On a suction tool that feeds a press, this part carries three cup holders along one side of a sheet blank. Two slit clamps with 20.1 mm bores, each 32 mm wide, hold it at 0 and 350 mm, and the holders, 24 mm wide with the same bore, sit on it at −86, 229 and 544 mm and must slide to other places for other blanks. Each cup pulls with up to 95 N, 30 mm to the side of the part's middle, every gram loads the robot's wrist, the blanks are oily, and 3,000 are needed a year.

Holders that slide and clamp anywhere need a smooth round bar without holes or flats. The clamps set its diameter at 20 mm. A drawn tube of 6061-T6 with a 2.5 mm wall is cut to length. It weighs 0.27 kg, less than half as much as a solid bar.

The worst load is the end cup when its holder is slid out to the tube's end, 206 mm beyond the face of its clamp. The moment is 95 × 0.206 = 19.6 N m, and on a section modulus of 537 mm³ that makes 36 MPa. The wall also has to bear the squeeze of the slit clamps, so I do not thin it further.

The tube is 720 mm long, from −136 to 584 mm. That leaves 38 mm outside one end holder and 28 mm outside the other, to move them outward for a longer blank. Sawing is the only shaping it needs.

The model, in build123d:

```python
"""Side rail. It lies along Z, and the middle of the first clamp, the brief's 0 mm, is at Z = 526."""

from build123d import *

BOOM_END = 1110
CROSS_ARM = 20
CROSS_WALL = 2.5
RAIL_START = 390
RAIL_END = BOOM_END


def disc(d, at=(0, 0)):
    return Face(Wire.make_circle(d / 2, Plane((at[0], at[1], 0))))


def prism(face, start, end, plane=Plane.XY, mode=Mode.ADD, taper=0):
    """A face extruded from one height over a plane to another."""
    placed = plane.offset(start) * face
    return extrude(placed if end > start else -placed, abs(end - start), taper=taper, mode=mode)


def rod(d, start, end, plane=Plane.XY, mode=Mode.ADD):
    prism(disc(d), start, end, plane, mode)


with BuildPart() as rail:
    rod(CROSS_ARM, RAIL_START, RAIL_END)
    rod(CROSS_ARM - 2 * CROSS_WALL, RAIL_START, RAIL_END, mode=Mode.SUBTRACT)

result = rail.part
```
